Over the winding's and the brake's plugs in a servo motor's rear shield there is a hatch. Design its lid, which stays on in service and comes off only for repairs.

Datum: the middle of the milled pad round the hatch; x lies along the shaft. The pad measures 37 x 56 mm and the opening about 27 x 30 mm. Four M4 threads, 8 mm deep, lie on a rectangle of 23.5 x 42 mm; their pan heads are 8 mm across. A flat rubber gasket, 0.8 mm thick when squeezed, goes in between. Leads may bulge out of the hatch by some millimetres. A cable connector swings over the lid, 34 mm above the pad.

The shield reaches 110 °C, and the motor must keep out dust and splashes. Knocks from tools are the only load. We make 20,000 a year.

Heat and knocks speak for metal, and the hollow shape for a die casting. In A380 it needs no machining, only tumbling and paint.

The lid is 34 x 53 mm, which stays on the pad, and 10.5 mm high, far below the connector's sweep. Inside, it is hollow to a height of 8 mm, so that leads can bulge without being pinched. The roof is 2.5 mm thick.

At full height the screws would have to be long. The corners are therefore scooped out to seats 4.5 mm above the gasket, with a radius that their 4° draft narrows from 4.7 mm at the roof to 4.3 mm at the seats, 0.3 mm clear of the 8 mm heads. The hollow is a cross that keeps clear of these corners, so each screw presses through solid metal onto the gasket. Outer sides lean by 2° and the hollow by 3.5°, to leave the die. The screw holes are cast too, with a slight taper.

CAD program (CadQuery, mm):

```python
"""Signal lid. Closes the hatch over the winding's and the brake's plugs; it stays on in service.

z = 0 is its underside, which lies on the squeezed gasket, 0.8 mm above the pad.
"""

import cadquery as cq

POCKET_DRAFT = 4
INSIDE_R = 0.8
LID_W, LID_L, LID_H, LID_R, LID_WALL = 34, 53, 10.5, 4.5, 2.5
LID_SCREWS = (23.5, 42)
LID_SEAT_H = 4.5
LID_SCALLOP_R = 4.8


def rounded_block(w, h, r, height, taper):
    outline = cq.Sketch().rect(w, h).vertices().fillet(r)
    return cq.Workplane("XY").placeSketch(outline).extrude(height, taper=taper)


def lid_room():
    between = [pitch - 2 * (LID_SCALLOP_R + LID_WALL) for pitch in LID_SCREWS]
    across = rounded_block(LID_W - 2 * LID_WALL - 1, between[1], 2.5, LID_H - LID_WALL, 3.5)
    along = rounded_block(between[0] + 1, LID_L - 2 * LID_WALL - 1, 2.5, LID_H - LID_WALL, 3.5)
    return across.union(along).faces(">Z").edges().fillet(INSIDE_R)


scallops = (
    cq.Workplane("XY", origin=(0, 0, LID_H + 1))
    .placeSketch(
        cq.Sketch()
        .rarray(LID_SCREWS[0] + 8, LID_SCREWS[1] + 8, 2, 2)
        .rect(8 + 2 * LID_SCALLOP_R, 8 + 2 * LID_SCALLOP_R)
        .reset()
        .vertices()
        .fillet(LID_SCALLOP_R)
    )
    .extrude(LID_SEAT_H - LID_H - 1, taper=POCKET_DRAFT)
)

screw_hole = cq.Solid.makeCone(2.6, 2.25, LID_SEAT_H)
screw_holes = (
    cq.Workplane("XY")
    .rarray(*LID_SCREWS, 2, 2)
    .eachpoint(lambda loc: screw_hole.moved(loc))
)

lid = (
    rounded_block(LID_W, LID_L, LID_R, LID_H, 2)
    .faces(">Z")
    .edges()
    .fillet(1.5)
    .cut(scallops)
    .cut(lid_room())
    .cut(screw_holes)
)

result = lid
```
